A robot's frame has two upper corners at 930 mm above the floor, where people brush past with elbows and hips. Each needs a smooth outer corner of at least 25 mm radius, joined to the frame's mild steel tube without a gap and painted with it.

Take the sharp corner where the frame's top and outer side would meet as datum. A horizontal tube 41.3 high runs inward from there, on top of an upright 41.3 wide. Both are 28.6 deep with 1.9 mm walls, and their long edges are rounded to 2.5 mm. The horizontal tube's end will be trimmed to suit your piece. Stay flush with top, side, front and back, and don't reach further than 41.3 inward or down. Expect knocks from bed frames. 1,200 a year.

Bending the tube itself round a 30 mm radius would crush it, and a plastic plug would show a joint and could be knocked off. A bent strip welded over the trimmed tube end gives a closed steel corner.

I cut it by laser from 3.04 mm S235, as wide as the tube is deep, 28.6 mm, and roll it through 90 degrees. The outside radius is 30 mm and the inside 27, nine times the thickness, so it rolls without cracking. Each leg runs the full 41.3 mm from the sharp corner, of which 11.3 mm stays straight and lies in line with the tube's faces. The strip is thicker than the tube's wall, which leaves metal for grinding the seams flush and for knocks. It is tumbled before welding and coated with the frame.

Square long edges would stand 1.0 mm proud, measured diagonally, of the tubes' rounded edges at both ends of the strip. So its outer edges, front and back, have a 2.5 mm radius in line with the tubes'. The strip is welded on with square edges, and the radius is ground along with the seams; the program shows it ground. That stays within the strip's 3.04 mm and clear of the seam under it.

CAD program (CadQuery, mm):

```python
"""Corner cap. Rolled strip that closes the crossbar's round end; the origin is the frame's sharp corner."""

import cadquery as cq

PLATE = 3.04
TUBE_W = 41.275
TUBE_D = 28.575
TUBE_R = 2.5  # of the tubes' long edges
FRAME_R = 30

part = (
    cq.Workplane("XZ")  # x, z, seen from the front
    .moveTo(0, -TUBE_W)
    .lineTo(0, -FRAME_R)
    .tangentArcPoint((-FRAME_R, 0), relative=False)
    .lineTo(-TUBE_W, 0)
    .lineTo(-TUBE_W, -PLATE)
    .lineTo(-FRAME_R, -PLATE)
    .tangentArcPoint((-PLATE, -FRAME_R), relative=False)
    .lineTo(-PLATE, -TUBE_W)
    .close()
    .extrude(TUBE_D / 2, both=True)
)

# Ground after welding, in line with the tubes' edges; from the top edges the fillet runs on round the bend and down
part = part.faces(">Z").edges("|X").fillet(TUBE_R)

result = part
```
